This part closes the right side of a clean-room oven's welded frame. Datum: floor under the middle of the cabinet front; x right, y rearward, z up, mm.

- Frame faces: side x 449, front y 96, top z 1604, rear y 1429 but up to 3 out either way. Cover down to z 100.
- M5 nuts at x 439: front and rear at z 220, 720, 970, 1470; top at y 200, 580, 960, 1340.
- Neighbouring sheets reach x 425.5.
- A base rail, top z 148, runs forward past the front post.
- Service access between rails at z 148 and 663. Its cover spans y 200 to 1400, z 112 to 698, on M5 nuts at y 250, 800, 1350, z 128 and 683.
- Door keeper, clamped through to the post: M6 at y 116, z 1112 and 1168.
- Main switch at y 1280, z 900: 10 mm shaft, four M4 on 48 square.
- M4 earth stud: y 1180, z 900.
- 120 a year.

The panel has to fit a frame whose depth varies by 3 mm either way, so the fit is settled first. Front and rear returns are 24 mm deep and end at x 426, half a millimetre from the neighbouring sheets. The rear return stands 3 mm off the nominal post, which leaves room for packing of 0 to 6 mm. The top holes are slots, 6.5 x 11.5 mm along y, so the panel can follow: an M5 screw has 3.25 mm either way along y, against the 3 mm needed, and 0.75 mm across. Slots of 5.5 x 10.5 mm would give only 2.75 and 0.25 mm.

At 120 a year, laser cutting and folding need no tool. The sheet is 1 mm DC01, powder coated, and the frame behind carries the loads. It stays flat under the keeper, where it is clamped against the post.

The access opening is 1120 x 506 mm, which keeps it between the rails and leaves 40 mm of lap under the cover. The front return is cut away for the lowest 50 mm, where the base rail passes. The other M5 screws get 6.5 mm holes and the keeper's M6 get 8 mm, for the scatter of a welded frame.

CAD program (build123d, mm):

```python
"""Right panel. Its origin is the middle of its outer face, at x 450, y 764, z 852.5 from the brief's datum;
here x runs rearward, y up and z outward to the right."""

from build123d import *

CLEAR, ROOMY = {3: 3.4, 4: 4.5, 5: 5.5, 6: 6.6, 8: 8.5, 12: 12.5, 16: 16.5, 24: 24.5}, {4: 5.5, 5: 6.5, 6: 8}  # holes for a thread; roomy across bends and on weldments
CLINCH_HOLE = 4  # for an M4 stud
WIDTH, DEPTH, HEIGHT = 900, 1430, 1605
UNDERSIDE = 100
SKIN = 1
LINER_T = 1.2
SIDE_X = WIDTH / 2
FACE_Y = 93  # the face that the door seals on
APRON_TOP = 630
RETURN = 24  # side panels' flanges round the frame
SHIM_T = 3
PANEL_SLOT = 5
PULL_Z = 408
HATCH_Y, HATCH_Z, HATCH_LAP = (200, 1400), (112, 698), 40  # right side
UTILITY_TOP = 300
SWITCH_HOLES = 48
SWITCH_CUT = 12
GROMMET_X = 380
MAIN_SWITCH_Y, MAIN_SWITCH_Z = 1280, 900
MAINS_X = 300
PAD_T = 8
TUBE = 40
POST_X = SIDE_X - SKIN - TUBE / 2
PLATE_T = 3  # front plate and rear wall of the chamber
FRAME_Y = FACE_Y + PLATE_T
FRONT_Y = FRAME_Y + TUBE / 2
BASE_Z = UNDERSIDE + PAD_T + TUBE / 2
FLOOR_Z = BASE_Z + TUBE / 2
DECK_T = SKIN
BULKHEAD_Y = 1094
POST_HOLES = (220, 470, 720, 970, 1220, 1470)
SIDE_HOLES = (POST_HOLES[0], *POST_HOLES[2:4], POST_HOLES[5])
TOP_HOLES, HATCH_HOLES = (200, 580, 960, 1340), (250, 800, 1350)
OUTER_ROW = POST_X + 10
LATCH_Z = 1140
LATCH_PLATE = 8
KEEPER_WASHER = 2
KEEPER_HOLES = (28, -28)
POD_X = -303
STOP_Z = 1194
LINER_H = 630
CHAMBER_Z = 1120
CASED_H = LINER_H + 2 * LINER_T
WOOL = 100
DECK_Z = CHAMBER_Z - CASED_H / 2 - WOOL - DECK_T
DECK_RAIL_Z = DECK_Z - TUBE / 2
DUCT_X = 278  # middle of the side ducts
FLANGE_Y, FLANGE_T = 1098, 10  # all necks end outside the bulkhead
PORT_Y = FLANGE_Y + FLANGE_T
HEATER_Z = 1070
HEATER_PITCH = 92
BANK_T = 5
LINE_Z = 200
BANK_EARTH = (0, HEATER_PITCH / 2)
UP, DOWN, FRONT, BACK, LEFT, RIGHT = (0, 0, 1), (0, 0, -1), (0, -1, 0), (0, 1, 0), (-1, 0, 0), (1, 0, 0)
SIDES = (-1, 1)
ON = (Align.CENTER, Align.CENTER, Align.MIN)
CUT = Mode.SUBTRACT


def at(x, y, z, way=UP):
    """A place whose z looks that way; on an upright face its y is up."""
    return Location(Plane((x, y, z), x_dir=(1, 0, 0) if way[2] else (-way[1], way[0], 0), z_dir=way))


def corners(across, high):
    return [(a * across / 2, b * high / 2) for a in SIDES for b in SIDES]


def middle(ends):
    return (ends[0] + ends[1]) / 2


def extent(ends):
    return ends[1] - ends[0]


SIDE_Y, SIDE_Z = (FRAME_Y - SKIN, DEPTH + SHIM_T), (UNDERSIDE, HEIGHT)
LEFT_PANEL, RIGHT_PANEL = [at(s * SIDE_X, middle(SIDE_Y), middle(SIDE_Z), (s, 0, 0)) for s in SIDES]
HATCH = at(SIDE_X, middle(HATCH_Y), middle(HATCH_Z), RIGHT)
MAIN_SWITCH = at(SIDE_X, MAIN_SWITCH_Y, MAIN_SWITCH_Z, RIGHT)
SWITCH_SCREWS = [MAIN_SWITCH * Pos(u, v, 5) for u, v in corners(SWITCH_HOLES, SWITCH_HOLES)]
SIDE_FRONT_SCREWS, SIDE_REAR_SCREWS = [[at(s * OUTER_ROW, y, z, way) for s in SIDES for z in SIDE_HOLES] for y, way in zip(SIDE_Y, (FRONT, BACK))]
SIDE_TOP_SCREWS = [at(s * OUTER_ROW, y, HEIGHT) for s in SIDES for y in TOP_HOLES]
HATCH_SCREWS = [at(SIDE_X + SKIN, y, z, RIGHT) for y in HATCH_HOLES for z in (BASE_Z, DECK_RAIL_Z)]
KEEPER = at(SIDE_X, FRONT_Y, LATCH_Z, RIGHT)
KEEPER_SCREWS = [KEEPER * Pos(0, v, LATCH_PLATE + KEEPER_WASHER) for v in KEEPER_HOLES]
BANKS = [at(s * DUCT_X, PORT_Y, HEATER_Z, BACK) * Rot(0, 0, 90 + 90 * s) for s in SIDES]
EARTH_STUDS = [at(MAINS_X, 1200, FLOOR_Z + SKIN), at(POD_X + 60, SKIN, STOP_Z, BACK), at(SIDE_X - SKIN, MAIN_SWITCH_Y - 100, MAIN_SWITCH_Z, LEFT),
               at(MAINS_X + 70, DEPTH - SKIN, LINE_Z, FRONT), at(240, BULKHEAD_Y + SKIN, 1470, BACK), at(SKIN - SIDE_X, 300, LINE_Z, RIGHT), at(-MAINS_X, 60, APRON_TOP - SKIN, DOWN),
               at(GROMMET_X, MAIN_SWITCH_Y - 100, HEIGHT - SKIN, DOWN), at(MAINS_X + 70, DEPTH - SKIN, UTILITY_TOP + 60, FRONT), at(SIDE_X, 1200, PULL_Z, LEFT),
               *[bank * Pos(*BANK_EARTH, BANK_T + 1 + SKIN) for bank in BANKS]]


def holes(home, places, d, depth=8):
    """Holes along the screws or fittings at these places, in a piece that stands at home."""
    with Locations(*[home.inverse() * place for place in places]):
        Cylinder(d / 2, 2 * depth, mode=CUT)


def folded(plane, path, t=SKIN):
    """The section of a sheet that is bent at each corner of path; the metal lies to the right of it."""
    face_side = [Vector(*p) for p in path]
    ways = [(b - a).normalized() for a, b in zip(face_side, face_side[1:])]
    right = [Vector(w.Y, -w.X) for w in ways]
    far_side = [p + (a + b) * (t / (1 + a.dot(b))) for p, a, b in zip(face_side, [right[0], *right], [*right, right[-1]])]
    with BuildSketch(plane) as section:
        Polygon(*[(p.X, p.Y) for p in far_side + face_side[::-1]], align=None)
        for k in range(1, len(path) - 1):
            inner, outer = (far_side[k], face_side[k]) if ways[k - 1].cross(ways[k]).Z < 0 else (face_side[k], far_side[k])
            fillet(section.vertices().sort_by_distance(inner)[0], t)
            fillet(section.vertices().sort_by_distance(outer)[0], 2 * t)
    return section.sketch


def pan(width, path, t=SKIN, cheek=None):
    """A sheet with its outer face on z = 0, folded toward -z along path (y, z), and with a cheek folded down at each side.
    The cheeks fill the path unless their outline is given; the corners are open, for an outside weld."""
    bend, half = 2 * t, width / 2
    first = [z for _, z in path].index(0)
    low, high = path[first][0] + bend * (first > 0), path[first + 1][0] - bend
    upper = Vector(*path[first + 1])
    slope = (Vector(*path[first + 2]) - upper).normalized()
    inner, outer = [upper + slope * bend + Vector(-slope.Y, slope.X) * out for out in (-bend, t)]
    with BuildPart() as sheet:
        extrude(folded(Plane.YZ, path, t), half - t - 0.2, both=True)
        with BuildSketch(Plane.YZ.offset(-half), Plane.YZ.offset(half)):
            Polygon((low - 2 * bend, t), (low - 2 * bend, -bend), (low, -bend), (inner.X, inner.Y), (outer.X, outer.Y), (outer.X, t), align=None)
        extrude(amount=bend, both=True, mode=CUT)  # corner reliefs, filled by the weld
        for s in SIDES:
            turn = [(s * (half - bend - 1), 0), (s * half, 0), (s * half, -bend - 1)][::s]
            extrude(folded(Plane.XZ.offset(-low), turn, t), high - low, dir=BACK)
            with BuildSketch(Plane.YZ.offset(s * (half - t / 2))) as side:
                Polygon(*(cheek or path)[::-1], align=None)
                for corner in [p for p in path[1:-1] if p[1] < 0]:
                    fillet(side.vertices().sort_by_distance((*corner, 0))[0], bend)
                Rectangle(4 * HEIGHT, 2 * bend, mode=CUT)
            extrude(amount=t / 2, both=True)
    return sheet.part


def side_panel(home):
    half = extent(SIDE_Z) / 2
    with BuildPart() as panel:
        add(pan(extent(SIDE_Y), [(-half, 0), (half, 0), (half, -RETURN)], cheek=[(-half, -RETURN), (-half, 0), (half, 0), (half, -RETURN)]))
        with Locations(home.inverse() * Pos(home.position.X, SIDE_Y[0], UNDERSIDE)):
            Box(3 * RETURN, 4 * SKIN, FLOOR_Z + 2 - UNDERSIDE, align=ON, mode=CUT)  # the base rail passes here
        holes(home, SIDE_FRONT_SCREWS + SIDE_REAR_SCREWS, ROOMY[5])
        with BuildSketch(*[Plane(home.inverse() * screw) for screw in SIDE_TOP_SCREWS]) as slots:
            SlotCenterToCenter(PANEL_SLOT, ROOMY[5], rotation=90)
        extrude(slots.sketch, 2 * SKIN, both=True, mode=CUT)
    return panel.part


with BuildPart() as panel:
    add(side_panel(RIGHT_PANEL))
    with BuildSketch(Plane(RIGHT_PANEL.inverse() * HATCH)):
        RectangleRounded(extent(HATCH_Y) - 2 * HATCH_LAP, extent(HATCH_Z) - 2 * HATCH_LAP, 10)
    extrude(amount=-SKIN, mode=CUT)
    holes(RIGHT_PANEL, HATCH_SCREWS, ROOMY[5])
    holes(RIGHT_PANEL, KEEPER_SCREWS, ROOMY[6], 16)
    holes(RIGHT_PANEL, [MAIN_SWITCH], SWITCH_CUT)
    holes(RIGHT_PANEL, SWITCH_SCREWS, CLEAR[4])
    holes(RIGHT_PANEL, EARTH_STUDS[2:3], CLINCH_HOLE)

result = panel.part
```
